- The visible left flank of a delivery robot. Staff push the robot by it; 3,000 a year, white.
- Datum: floor under the axle; x right, y rear. The body is 229.5 mm half wide from 270 to 710 mm up and draws in above; its tail is at y = 269.
- The door leaf ends at y = -121 up to z = 857; above that its edge slants forward, to y = -171 at z = 938. A sensor slot at z = 203 to 233 runs back to y = 25. Under the slot the base shell ends at the same y, and the skirt below reaches up to z = 84.
- The rear shell meets it on a 45 degree line through (-200, 222).
- At the top the shell meets the neck, about 200 mm half wide at the shoulder, and the head, whose rim lies in a plane through z = 1002 over the axle that falls 20 degrees toward the front.
- Front post: outer face x = -215, y = -107, with a 7 mm hole at z = 545 and a 7 x 10 mm upright slot at z = 283. Screws of 3.5 mm come from inside at z = 325, 448, 650 and 773, past a bracket whose face is x = -218.
- Rear post: face x = -185, y = 205, 4.2 mm screws at z = 150, 530 and 820.
- Cleat: face x = -195, y = -103, z = 930, one 4.2 mm screw.

All the fixings come from inside, so the painted face shows none. They also all point along x. I let the mould open that way, and every boss and peg forms without a slide.

The shell is ABS, 3 mm thick. Two hollow pegs, 6.8 mm across, locate it on the front post: the upper in the round hole, the lower in the slot, which allows for the difference in length between plastic and metal. Four screws then draw the front edge to the post, where a crooked gap to the door would show. That edge stands 3 mm off the leaf and is chamfered 1.8 mm.

Between the posts lie 312 mm of nearly flat wall. Ribs, 1.5 mm thick at the edge and 1.8 at the wall, stiffen it against a push: one upright behind the front post, and four that run back from it at the heights of the screws. A root of about 60% of the wall's thickness keeps sink marks down. The eight bosses and two pegs miss that: their own walls are 2.5 to 2.9 mm thick at the root, 83 to 97% of the shell's, and by themselves would leave sink marks on the painted face. So a groove 0.9 mm deep and 3 mm wide runs round each foot in the shell's inner face. It thins the wall there to 2.1 mm, which keeps the sink down, and it too opens along x. The sprue stands in the middle of the flank, and its scar is sanded before painting.

CAD program (build123d, mm):

```python
"""Left side shell."""

import functools
import math
from build123d import *

WALL = 3
SEAM = 1  # between fixed shells
DRAFT = 0.75
FLANK = 110  # the flanks are straight this far ahead of and behind the axle
BODY = [(70, 219, 264, 264), (135, 226, 268, 268), (200, 229, 269, 269), (270, 229.5, 268.5, 269), (350, 229.5, 267, 269),
        (440, 229.5, 264.5, 269), (530, 229.5, 261.5, 269), (620, 229.5, 257.5, 269), (710, 229.5, 251.5, 269),
        (790, 228, 244, 269), (860, 223, 235, 268.5), (920, 214, 222, 268), (980, 204, 207, 267)]
SHELL_FOOT = 85
SLOT_HIGH = 233
SLOT_END = 25
MOUTH = -118  # front edge of side shells and liners
DOOR_KNEE, DOOR_CORNER = 858, -168  # above the knee the upper door's edge slants forward
REAR_SEAM = (200, 222)  # side and rear shells meet on the diagonal through here
SHOULDER = [(848, 232, 130, 280), (897, 190, 130, 212)]
SHOULDER_R = 10
JAMB_BEVEL = 1.8  # along the side shells' front edges
FOOT_GROOVE = (0.9, 3.3)  # depth and width round the feet of bosses and pegs; their draft and its own leave about 3 of the width
SWEEP_Y, SWEEP_R, SWEEP_ANGLE = 3, 50, 54  # the shoulder sweeps up toward the band
HEAD_FOOT = 940
BAND_TILT = 20
BAND_H = 21
BAND = Plane((0, 0, 1002)).rotated((BAND_TILT, 0, 0))
NECK_LOW = ((Plane.XY.offset(860), 203, -110, -135), (Plane.XY.offset(860), 202, 115, 236))
NECK_TOP = ((BAND.offset(-BAND_H), 194, -125, -150), (BAND.offset(-BAND_H), 184, 37, 163))
LEVELS = (265, 590)
HEAD_DECK = 915
DECK_X = 200
FRONT_POST = (15, 20)
FRONT_POST_Y = -107
POST_FACE = DECK_X + FRONT_POST[0]
REAR_POST = 20
REAR_POST_X = 175
REAR_POST_Y = 205
SIDE_SHELL_Z = (150, 530, 820)
SIDE_PEG_Z, SIDE_CLEAT = (283, 545), (195, -103, 930)
JAMB_SCREW_Z = (60, 183)
JAMB_HEIGHTS = [z + h for z in LEVELS for h in JAMB_SCREW_Z]
RIB_T, RIB_X, RIB_Y, RIB_Z = 1.5, 214.5, (-86, 150), (240, 850)  # a side shell's ribs: one stands behind the post, the others run back from it
PEG_HOLE = 7
PEG_L = 8
HINGE_T = 3
UP = (0, 0, 1)


def sin(degrees):
    return math.sin(math.radians(degrees))


def cos(degrees):
    return math.cos(math.radians(degrees))


def tan(degrees):
    return math.tan(math.radians(degrees))


def at(point, z_dir=UP, x_dir=None):
    return Plane(origin=point, x_dir=x_dir, z_dir=z_dir).location


def block(x=(-400, 400), y=(-400, 400), z=(0, 1200)):
    return Solid.make_box(x[1] - x[0], y[1] - y[0], z[1] - z[0], Plane((x[0], y[0], z[0])))


def prism(plane, corners, length):
    return Solid.extrude(Face(Wire.make_polygon([plane.from_local_coords(c) for c in corners])), plane.z_dir * length)


def peg(place, d, length, draft=DRAFT):
    """A cone from place along its z, that widens by the draft: a boss from its tip, or a cored hole from its floor."""
    return Solid.make_cone(d / 2, d / 2 + length * tan(draft), length, Plane(place)) if draft else Solid.make_cylinder(d / 2, length, Plane(place))


def bow(plane, half, start, end):
    """Control points of the full curve that closes the body in front and behind."""
    return [plane.from_local_coords((half * u, start + (end - start) * v)) for u, v in ((1, 0), (1, 1.32), (0.33, 0.94), (-0.33, 0.94), (-1, 1.32), (-1, 0))]


def ring(sizes, inset=0, sink=0):
    (front, w0, a0, b0), (back, w1, a1, b1) = sizes
    return bow(front.offset(-sink), w0 - inset, a0, b0 + inset) + bow(back.offset(-sink), inset - w1, a1, b1 - inset)


def closed(points):
    nose, tail = Edge.make_bezier(*points[:6]), Edge.make_bezier(*points[6:])
    return Wire([nose, Edge.make_line(nose @ 1, tail @ 0), tail, Edge.make_line(tail @ 1, nose @ 0)])


def outline(z, half, front, rear, inset=0, toe=0):
    """The body in plan. toe narrows it toward the front, for a shell that leaves its mould that way."""
    level = Plane.XY.offset(z)
    return closed(ring(((level, half - toe, -FLANK, -front), (level, half, FLANK, rear)), inset))


def between(*wires):
    return Solid.make_loft(wires, ruled=True)


@functools.cache
def hull(inset=0, toe=0):
    return Solid.make_loft([outline(*row, inset, toe) for row in BODY])


@functools.cache
def neck_hull(inset=0):
    low, top = ring(NECK_LOW, inset), ring(NECK_TOP, inset)
    return between(closed(low), closed([BAND.offset(5).intersect(Axis(p, q - p)) for p, q in zip(low, top)]))


@functools.cache
def recess(depth=0):
    """All that lies above the bevelled shoulder, which runs round the back and sweeps up at the flanks."""
    drop, top, split = 1.45 * depth, 1150, 80
    (low, wide, *_), (high, narrow, *_) = SHOULDER

    def profile(x, floor):
        centre, r = Vector(x, SWEEP_Y, high + SWEEP_R), high + SWEEP_R - floor + drop
        start, middle, end = [centre + Vector(0, -sin(a), -cos(a)) * r for a in (0, SWEEP_ANGLE / 2, SWEEP_ANGLE)]
        corners = [end, (x, end.Y - (top - end.Z) / tan(SWEEP_ANGLE), top), (x, split, top), (x, split, start.Z), start]
        return Wire([Edge.make_three_point_arc(start, middle, end), *[Edge.make_line(p, q) for p, q in zip(corners, corners[1:])]])
    with BuildPart() as room:
        add(block((-wide + 1, wide - 1), (split, 400), (low - drop + 3, top)))
        add(between(*[outline(z - drop, *rest) for z, *rest in SHOULDER]), mode=Mode.SUBTRACT)
        add(between(profile(-wide, low), profile(-narrow, high), profile(narrow, high), profile(wide, low)))
    return room.part


def shouldered(inset):
    with BuildPart() as body:
        add(hull(inset))
        add(recess(inset), mode=Mode.SUBTRACT)
        fillet([e for e in body.edges(Select.NEW) if e.center().Z < BODY[-1][0] - 1], SHOULDER_R - inset)
    return body.part


@functools.cache
def jacket():
    """The wall of the body with its shoulder, from which side and rear shells are cut."""
    return shouldered(0) - shouldered(WALL) - neck_hull(-0.4)


def behind_seam(shift, low=0, high=1200):
    """The wedge of the rear shells."""
    x, y = REAR_SEAM[0], REAR_SEAM[1] + shift
    return prism(Plane.XY.offset(low), [(x - 90, y - 90), (x + 150, y + 150), (-x - 150, y + 150), (90 - x, y - 90)], high - low)


def above_band(height=0):
    return prism(BAND.offset(height), [(-400, -600), (400, -600), (400, 300), (-400, 300)], 300)


def screw_bosses(places, d, pilot, length, skin, wall=WALL, root=0):
    """Bosses, cored down to the wall. Each place is a boss's tip, with z toward the wall; skin gives the outer shape, less an inset."""
    add([peg(p, d, length, 0.6) & skin(wall / 2) for p in places])
    if root:
        fillet(edges(Select.NEW), root)
    add([peg(p, pilot, length, -0.6) & skin(wall - 0.5) for p in places], mode=Mode.SUBTRACT)


def foot_grooves(places, d):
    """Thin the wall against sink marks. Each place is the start of a boss or peg, d wide there, which is added afterwards and fills the middle."""
    deep, wide = FOOT_GROOVE
    add([peg(p, d + 2 * wide, 40, -0.6) & hull(WALL - deep) for p in places], mode=Mode.SUBTRACT)


def side_ribs():
    (front, rear), (low, high) = RIB_Y, RIB_Z
    with BuildPart() as ribs:
        with BuildSketch(Plane.YZ.offset(RIB_X)):
            with Locations((front, (low + high) / 2)):
                Rectangle(RIB_T, high - low)
            with Locations(*[((front + rear) / 2, z) for z in JAMB_HEIGHTS]):
                Rectangle(rear - front, RIB_T)
        extrude(amount=15, taper=-DRAFT)
    return ribs.part


@functools.cache
def make_right_side_shell():
    r, room = PEG_HOLE / 2 - 0.1, BODY[4][1] - WALL - POST_FACE
    hollow_peg = turned([(1.7, -PEG_L), (2.5, -PEG_L), (r - 0.06, 2.5 - PEG_L), (r, 0), (4.2, 0), (4.35, room + 1.5), (0, room + 1.5), (0, room + 0.5), (1.45, room + 0.5)])
    with BuildPart() as shell:
        add(jacket())
        add(prism(Plane.YZ.offset(100), [(SLOT_END + SEAM, SHELL_FOOT), (300, SHELL_FOOT), (300, 1100), (DOOR_CORNER + 8, 1100), (DOOR_CORNER + 8, HEAD_FOOT),
                                         (DOOR_CORNER + 1, HEAD_FOOT - 2), (MOUTH, DOOR_KNEE), (MOUTH, SLOT_HIGH), (SLOT_END + SEAM, SLOT_HIGH)], 200), mode=Mode.INTERSECT)
        add([behind_seam(-SEAM), above_band(-SEAM / 2)], mode=Mode.SUBTRACT)
        jamb = [f for f in shell.faces().filter_by(GeomType.PLANE) if f.normal_at().Y < -0.8 and f.center().Y < 0 and f.center().Z < HEAD_DECK]
        outside = {e for f in shell.faces() if f.normal_at().X > 0.5 for e in f.edges()}
        chamfer([e for f in jamb for e in f.edges() if e in outside], JAMB_BEVEL)
        outward, rear_face = (1, 0, 0), REAR_POST_X + REAR_POST / 2
        rear = [at((rear_face, REAR_POST_Y, z), outward) for z in SIDE_SHELL_Z] + [at(SIDE_CLEAT, outward)]
        front = [at((POST_FACE + HINGE_T, FRONT_POST_Y, z), outward) for z in JAMB_HEIGHTS]
        pegs = [at((POST_FACE, FRONT_POST_Y, z), outward) for z in SIDE_PEG_Z]
        for places, d in ((rear, 8.4), (front, 7.4), (pegs, 8.4)):
            foot_grooves(places, d)
        screw_bosses(rear, 8.4, 3.4, 40, hull)
        screw_bosses(front, 7.4, 2.8, 15, hull)
        add(side_ribs() & hull(WALL / 2))
        add([p * hollow_peg for p in pegs])
    return shell.part


def turned(corners):
    """A body of revolution about z from (radius, z) corners."""
    with BuildPart() as body:
        with BuildSketch(Plane.XZ):
            with BuildLine():
                Polyline(*corners, close=True)
            make_face()
        revolve(axis=Axis.Z)
    return body.part


result = mirror(make_right_side_shell(), Plane.YZ)
```
